- Datum: the upper face of a pipette's piston seal, a PTFE bush with a 5.2 mm flange.
- Job: pass the return spring's force to the seal so that it stays down, and guide the piston into the seal when the user puts it back after cleaning.
- Spring: 5.3 mm outside, 4.3 mm inside, 3.5 to 5.3 N. It stands on this part.
- Piston: 1.01 mm, on the same axis, moves through with seal drag up to about 1.6 N. It may touch only the seal.
- Holder: the bore is 5.6 mm at datum and widens upward. The part is dropped in from above, some 70 mm deep.
- The piston's carrier comes down to 6.2 mm above datum.
- Steam at 121 °C; sample vapour.
- 20,000 needed each year.

The spring's least force, 3.5 N, is over twice the seal's drag, so simply standing the spring on this part keeps the seal down. No thread or clip is needed deep in the bore.

A flange 5.3 mm across and 1.5 mm thick covers the seal's flange and carries the spring. It has 0.15 mm of room a side, so it drops in freely. A hub, 4.2 tapering to 4.1 mm, centres the spring. The total height is 4.5 mm, which leaves 1.7 mm under the carrier.

The bore is 1.4 mm at the seal and widens upward, clear of the 1.01 mm piston. Its top 1.5 mm opens into a funnel 3.6 mm wide, which catches a piston that comes in off centre.

I mould it in PPS-GF40, which holds its shape under a steady spring load in steam. The gate sits on a flat at the flange's rim, where its stub cannot catch on the holder's bore.

CAD program (build123d, mm):

```python
"""Seal retainer."""

from build123d import *

SEAL_D = 5.2
RETAINER_T = 1.5
RETAINER_H = 4.5
RETAINER_FLAT_X = 2.25
LOW = (Align.CENTER, Align.CENTER, Align.MIN)
HIGH = (Align.CENTER, Align.CENTER, Align.MAX)

with BuildPart() as part:
    Cylinder(SEAL_D / 2 + 0.05, RETAINER_T, align=LOW)
    split(bisect_by=Plane.YZ.offset(RETAINER_FLAT_X), keep=Keep.BOTTOM)  # keeps the gate off the tip holder's bore
    Cone(2.1, 2.05, RETAINER_H, align=LOW)
    Cone(0.7, 0.8, RETAINER_H, align=LOW, mode=Mode.SUBTRACT)
    with Locations((0, 0, RETAINER_H)):
        Cone(0.7, 1.8, 1.5, align=HIGH, mode=Mode.SUBTRACT)  # funnel for the piston

result = part.part
```
